The frame over a 4 m roller brush has a stiff spine along the top and a light 20 mm square tube along each lower edge. Braces must tie tube and spine together, so that they bend as one girder and stay steady while the roller turns at up to 8.3 turns a second. Seen along the roller and measured from its axis, the spine's flank is 60 mm to the side and 373 to 423 mm up; the tube's inner face is 407 mm out along a line 31 degrees above level and runs down square to that line. Bristles reach 350 mm. Ribs leave bays at least 819 mm long, one for each brace, ten to a machine. Side gusts put about 200 N of shear on a brace.

A lattice needs diagonals, and two diagonals can come out of one sheet. The brace is a V of 5 mm S235, laser-cut and folded: two feet on the edge tube, 770 mm apart over all, and one tip on the spine.

The folds save brackets. One turns the feet down behind the tube, the other turns the tip down the spine's flank, so each end lies flat for its weld. Between them the sheet passes the bristles with 22 mm to spare.

Each leg is a strip about 21 mm wide and 460 mm long. If one leg took the whole 200 N of shear, it would carry about 310 N along its length. At 5 mm it buckles near 2,100 N. A 40 mm radius in the fork keeps the corner between the legs from being a notch, which matters in a part that shakes all day.

The part in FreeCAD (millimetres):

```python
"""Hood brace. A V, folded to lie behind the stringer with its feet and on the spine's flank with its tip."""

import math
import FreeCAD as App
import Part
from FreeCAD import Vector

PZ = Vector(0, 0, 1)
HOOD_R = 427
HOOD_RIM = 31
HOOD_SKIRT = 26
SPINE_W = 120
SPINE_H = 50
SPINE_Y = 398
STRINGER = 20
BRACE_L = 770
BRACE_FOOT = 32
BRACE_T = 5


def polar(r, angle):
    return Vector(r * math.cos(math.radians(angle)), r * math.sin(math.radians(angle)), 0)


def outline(*corners):
    """A polygon face in XY; a corner (x, y, r) is rounded."""
    points = [Vector(c[0], c[1], 0) for c in corners]
    turns = []
    for i, (p, c) in enumerate(zip(points, corners)):
        if len(c) == 2:
            turns.append((p,))
            continue
        r = c[2]
        u = (points[i - 1] - p).normalize()
        v = (points[(i + 1) % len(points)] - p).normalize()
        half_angle = u.getAngle(v) / 2
        reach = r / math.tan(half_angle)
        middle = p + (u + v).normalize() * (r / math.sin(half_angle) - r)
        turns.append((p + u * reach, middle, p + v * reach))
    edges = []
    for a, b in zip(turns, turns[1:] + turns[:1]):
        if len(a) == 3:
            edges.append(Part.Arc(*a).toShape())
        edges.append(Part.LineSegment(a[-1], b[0]).toShape())
    return Part.Face(Part.Wire(edges))


def folded(t, r, *path):
    """The section of a sheet, t thick to the left of the path, with inside radius r."""
    lefts = [Vector(a.y - b.y, b.x - a.x, 0).normalize() for a, b in zip(path, path[1:])]
    near, far = [], []
    for p, a, b in zip(path, lefts[:1] + lefts, lefts + lefts[-1:]):
        q, turn = p + (a + b) * (t / (1 + a.dot(b))), a.cross(b).z
        radii = ((), ()) if abs(turn) < 1e-9 else ((r + t,), (r,)) if turn > 0 else ((r,), (r + t,))
        near.append((p.x, p.y, *radii[0]))
        far.append((q.x, q.y, *radii[1]))
    return outline(*near, *far[::-1])


def behind_stringer(down):
    """A point (outward, up) on the stringer's inner face, or in line with it."""
    return polar(HOOD_R - STRINGER, HOOD_RIM) + polar(down, HOOD_RIM - 90)


knee, tip, half = behind_stringer(-4), Vector(SPINE_W / 2, SPINE_Y + SPINE_H / 2 + 2, 0), BRACE_L / 2
across = tip - knee
fork, beyond = across.Length - 30, across.Length + 10

section = folded(BRACE_T, BRACE_T, behind_stringer(HOOD_SKIRT), knee, tip, Vector(tip.x, SPINE_Y - 16, 0))
sheet = section.translated(PZ * -half).extrude(PZ * BRACE_L)

right = [(half - BRACE_FOOT, 30), (half - BRACE_FOOT, -40), (half, -40), (half, 30), (BRACE_FOOT, fork), (BRACE_FOOT, beyond)]
vee = outline((0, fork, 40), *right, *[(-x, y) for x, y in right[::-1]])
vee = vee.translated(PZ * -SPINE_H).extrude(PZ * (2 * SPINE_H))
vee = vee.transformed(App.Placement(knee, App.Rotation(PZ, across, PZ.cross(across), "XYZ")).toMatrix())

result = sheet.common(vee).removeSplitter()
Part.show(result)
```
